Six AA cells lie side by side in the underside of a toy controller, and something must close them in so that a child cannot reach them without a screwdriver.

Datum: centre of the controller's flat underside, z up into the box.
- Opening to close: 88.6 mm in x by 52.6 mm in y.
- Screw holes in the box: (0, ±30.8), for 2.2 mm tapping screws.
- Cells: 50.3 mm long, along y, at 14.7 mm pitch; their lowest line is at z = 2.0. They must not drop out of their bays when the box is shaken.
- Cell weight: 138 g in all.
- Room around the opening: the underside measures 111 x 71 mm over its rounded edges, and is flat over 107 x 67 mm.
- Opened for every change of cells, for years; 5,000 a year.

A flat plate is the right form, with four screws where a snap catch would open to a fingernail. It is injection-moulded ABS, 92 x 67 mm and 2.4 mm thick. It overlaps the opening by 1.7 mm at the ends and by 7.2 mm at the sides, where the 2.4 mm screw holes need land.

Two ribs, 1.1 mm wide, run across all six cells at y = ±12.6. They stand 1.75 mm high, so 0.25 mm remains below the cells: the plate closes without pressing on them, and no cell can leave its bay. At 87 mm long the ribs also drop into the opening with 0.8 mm at each end and place the cover lengthwise while the screws are started.

The cells weigh only 1.4 N, so the ribs' height follows from the gap and not from strength. They are thinner than the plate, which keeps sink marks on the outside faint.

The ends of the cover decide its screws and its thickness. With only two screws, at (0, ±30.8), and a 1.6 mm plate, they would lie 46 mm from the screws, and nothing else would hold them. With ABS at 2300 MPa and 34 mm⁴ for plate and ribs, a pull of 10 N would bend an end out by 10 x 46³ / (3 x 2300 x 34) = 4 mm, and a child can pull harder and get at the end cell.

So the four screws sit at (±32, ±30.8), and the plate is 2.4 mm thick. The last 28 mm of the plate, at 32 mm⁴, bows between its two screws by 10 x 61.6³ / (48 x 2300 x 32) = 0.7 mm under the same pull, and the edge, 14 mm beyond them, opens by about 1 mm. Even 50 N opens it by only about 5 mm, too little for a child's finger.

The box's designer is asked for four bosses at (±32, ±30.8), between the pin bosses and the case screws, in place of the two at (0, ±30.8): 4.8 mm wide, with 1.7 mm pilot holes 6.8 mm deep. A 6.5 mm screw reaches 4.1 mm into them.

The part in CadQuery (millimetres):

```python
"""Battery cover."""

import cadquery as cq

DRAFT = 0.7
SIDES = (-1, 1)
CLEAR_D = 2.4
BOX_W = 72.0
BOX_WALL = 1.8
COVER_SCREWS = [(i * 32, j * 30.8) for i in SIDES for j in SIDES]  # near the corners, so that a child cannot bend an end open
COVER_T = 2.4
HOLDER_L = 91.0
CELL_D = 14.3
CELL_LONG = 50.3
CELL_Z = CELL_D / 2 + 0.2

part = (
    cq.Workplane("XY")
    .rect(HOLDER_L + 1, BOX_W - 5)
    .extrude(-COVER_T)
    .edges("|Z")
    .fillet(3)
    .pushPoints(COVER_SCREWS)
    .hole(CLEAR_D)
)
ribs = (
    cq.Workplane("XY")
    .rarray(1, CELL_LONG / 2, 1, 2)
    .rect(HOLDER_L - 4, 1.1)  # ribs that keep the cells in their bays
    .extrude(BOX_WALL + CELL_Z - CELL_D / 2 - 0.25, taper=DRAFT)
)

result = part.union(ribs)
```
